Ten springs push this ring down to hold an overload clutch engaged, and a switch reads its top face anywhere between radius 135 and 160 mm as it rises 5.5 mm. With heights from the indexer's face and the ring down, the springs are 30 mm across, stand on a 218 mm circle with their feet at 44.5 mm, and push with up to 6.75 kN together; 24 balls of 8 mm on 292 mm, centres at 45.5 mm, take this force 60 degrees from the radius. Their cage has a 277 mm bore and lies between 44 and 47 mm. The ring slides on a 177.6 mm land between 55 and 60 mm, above a 241 mm washer that ends at 39.5 mm and, beyond 247 mm diameter, a flange floor at 35 mm, and below a nut that stands at 75 mm and can be screwed down to 70 mm; it also carries the plate under the balls (257 mm bore, lip from 38.5 to 41 mm, top at 49.5 mm beyond 309 mm diameter) when lifted off, by a 1 mm thick snap ring of 254 mm bore. Yearly need: 200, greased, indoors.

The bore and the ball race must be hard, while the deep spring seats want a tough core. I therefore use 20MnCr5, turned, milled, cased to 60 HRC, ground, and phosphated against rust.

The ring is 330 mm across, and its top lies at 64 mm, so after a 5.5 mm rise it still clears the nut at its lowest by 0.5 mm. Outside the springs the top face is unbroken, which lets the switch read it at any angle.

The seats are 31 mm wide and 19.5 mm deep. They guide about half of each spring and leave a 4.5 mm floor. The 178 mm bore has 0.4 mm of play on the land and a 4 mm lead-in at its foot, so the ring goes on easily.

The race is a cone-shaped arc on the inner side, open to the wheel from the rim. A 256 mm spigot reaches down through the plate, and a 1.1 mm groove in it takes the snap ring.

The model, in build123d:

```python
"""Pressure ring."""

import math
from build123d import *

BREAK = 0.5
ROOT = 0.8
GAP = 0.5  # between rings that turn on each other
OSCULATION = 0.52  # race radius over ball diameter
NECK_D = 178
LEAD_H, LEAD_W = 4, 1  # lead-in at the foot of the bore
TRACK_Z = 19
TABLE_Z = 37
PILOT_H = 6
PILOT_TOP = TABLE_Z + PILOT_H
MAIN_CIRCLE = 244
WASHER_D = MAIN_CIRCLE - 3
WASHER_TOP = 39.5
DETENT_CIRCLE, DETENT_BALL = 292, 22
STROKE = 5.5
DETENT_Z = TRACK_Z - STROKE + DETENT_BALL / 2
RING_D, RING_TOP, RING_EDGE, BRIM_T = 330, 64, 1.5, 6
PLATE_Z = DETENT_Z + DETENT_BALL / 2
BRIM_Z = PILOT_TOP + GAP
PLATE_TOP = BRIM_Z + BRIM_T
RING_Z = PLATE_TOP + GAP
THRUST_BALL = 8
THRUST_Z, LIP_TOP = PLATE_TOP - THRUST_BALL / 2, PLATE_TOP - THRUST_BALL - GAP
CHANNEL_W = 17
CHANNEL_H = 4
CHANNEL_ID = DETENT_CIRCLE - CHANNEL_W
CHANNEL_TOP = THRUST_Z + CHANNEL_H / 2
SPIGOT_D, SPIGOT_BORE, BOSS_Z = 256, WASHER_D + 2, WASHER_TOP + GAP
STOP_D = 254
STOP_Z, STOP_GROOVE_W = 37, 1.1
NUT_T = 13
NUT_HIGH = 90
SETTING = 2
NUT_TOP = NUT_HIGH - SETTING
NUT_Z = NUT_TOP - NUT_T
SPRING_CIRCLE = 218
SPRINGS = 10
SPRING_ANGLE = 80.5
SEAT_D, NUT_SEAT_H = 31, 10
SPRING_FREE = 45
LEAST_PRELOAD = 2.5
SPRING_FITTED = SPRING_FREE - LEAST_PRELOAD - SETTING
SPRING_Z = NUT_Z + NUT_SEAT_H - SPRING_FITTED
SPRING_PLACES = PolarLocations(SPRING_CIRCLE / 2, SPRINGS, SPRING_ANGLE).locations


def at(z, places):
    return [Pos(Z=z) * place for place in places]


def band(inner_d, outer_d, low, high, mode=Mode.ADD):
    """A plain ring in a half section: x is the radius, y the height."""
    with BuildSketch(mode=Mode.PRIVATE) as ring:
        with Locations((inner_d / 2, low)):
            Rectangle((outer_d - inner_d) / 2, high - low, align=Align.MIN)
    add(ring.sketch, mode=mode)


def corners(*spots):
    """The corners of a half section at (diameter, height)."""
    return [vertices().sort_by_distance((d / 2, z))[0] for d, z in spots]


def taper(d, z, way):
    """Cuts a lead-in at a corner: way is 1 at the foot of a bore, -1 at the top of a neck."""
    with BuildSketch(mode=Mode.PRIVATE) as wedge:
        Polygon((d / 2, z), (d / 2 + way * LEAD_W, z), (d / 2, z + way * LEAD_H), align=None)
    add(wedge.sketch, mode=Mode.SUBTRACT)


def hole_edges(d, z):
    """The round edges of diameter d at the height z."""
    return edges().filter_by(GeomType.CIRCLE).filter_by(lambda e: math.isclose(e.radius, d / 2) and math.isclose(e.arc_center.Z, z))


def race(circle, z, ball, contacts):
    """A ball groove of one arc for each direction in which the ball bears."""
    with BuildSketch(mode=Mode.PRIVATE) as groove:
        for k, angle in enumerate(contacts):
            with Locations(Pos(circle / 2, z) * Rot(Z=angle) * Pos((0.5 - OSCULATION) * ball, 0)):
                Circle(OSCULATION * ball, mode=Mode.INTERSECT if k else Mode.ADD)
    return groove.sketch


THRUST_RACE = race(DETENT_CIRCLE, THRUST_Z, THRUST_BALL, (120, 300))  # 60 degree contact, which also centres the plate


def ring_section():
    with BuildSketch() as section:
        band(NECK_D, RING_D, RING_Z, RING_TOP)
        band(NECK_D, DETENT_CIRCLE, CHANNEL_TOP, RING_Z)
        band(NECK_D, CHANNEL_ID, LIP_TOP + GAP, RING_Z)
        band(NECK_D, SPIGOT_D, BOSS_Z, RING_Z)
        band(SPIGOT_BORE, SPIGOT_D, PLATE_Z, BOSS_Z)
        band(STOP_D, RING_D, STOP_Z, STOP_Z + STOP_GROOVE_W, Mode.SUBTRACT)
        add(THRUST_RACE, mode=Mode.SUBTRACT)
        taper(NECK_D, BOSS_Z, 1)
        chamfer(corners((RING_D, RING_TOP)), RING_EDGE)
        chamfer(corners((RING_D, RING_Z), (SPIGOT_D, PLATE_Z), (SPIGOT_BORE, PLATE_Z), (NECK_D, RING_TOP)), BREAK)
        fillet(corners((CHANNEL_ID, CHANNEL_TOP), (SPIGOT_D, LIP_TOP + GAP), (SPIGOT_BORE, BOSS_Z)), ROOT)
    return section.sketch


with BuildPart() as ring:
    revolve(Plane.XZ * ring_section(), Axis.Z)
    with Locations(at(RING_TOP, SPRING_PLACES)):
        Hole(SEAT_D / 2, RING_TOP - SPRING_Z)
    fillet(hole_edges(SEAT_D, SPRING_Z), BREAK)

result = ring.part
```
